A cage keeps fingers away from a mower's small rear disc while letting grass in. You're designing the bar that it repeats ten times.

Heights are from the ground, widths from the disc's axis. The bars stand side by side at 11.5 mm pitch, and the open gap between them may be 8 mm at most. Each bar passes under the disc and ends on both sides in a 3.6 mm hole, 74 mm out, through a 2 mm steel rail whose faces lie at 64 and 66 mm. The blades sweep a 66 mm radius. Their screw heads come down to 17.6 mm. Stay at least 10 mm off the ground. When the tail drops on a stone, one bar may take 40 N in the middle. It lives in wet grass and gets knocked. That makes 400,000 a year.

An 11.5 mm pitch with 8 mm gaps asks for 3.5 mm of bar, so I start from round wire of that size and check that it is stiff enough. Bent as a U, 148 mm wide between leg centres, it takes 40 N at mid-span with a moment of about 880 N mm. That is about 210 MPa, which drawn 304 wire carries, and it bends up by about 0.75 mm.

The bottom run lies from 11.5 to 15 mm above the ground, 2.6 mm under the screw heads, so the bent wire still misses them. The legs' inner faces are 72.25 mm out, 6 mm clear of the blades.

Two equal bends with a 7 mm centreline radius, twice the wire's diameter, make the whole shape on a wire bender. The ends stop at 65.8 mm, just inside the rails' upper face, ready for welding. Stainless needs no coating that stones would chip.

CAD program (CadQuery, mm):

```python
"""Guard hoop. One bar of the cage: down one side, under the blades and up the other. The gaps of 8 let the grass in and keep a finger out."""

import cadquery as cq

WIRE_D = 3.5
WIRE_BEND = 7
WIRE_FOOT = 11.5
HOOP_HALF = 74
GUARD_SPAN = (13, 66)

half = HOOP_HALF
low = WIRE_FOOT + WIRE_D / 2
top = GUARD_SPAN[1] - 0.2

path = (
    cq.Workplane("XZ")
    .moveTo(-half, top)
    .lineTo(-half, low + WIRE_BEND)
    .tangentArcPoint((-half + WIRE_BEND, low), relative=False)
    .lineTo(half - WIRE_BEND, low)
    .tangentArcPoint((half, low + WIRE_BEND), relative=False)
    .lineTo(half, top)
    .wire()
)

hoop = cq.Workplane("XY", origin=(-half, 0, top)).circle(WIRE_D / 2).sweep(path)

result = hoop
```
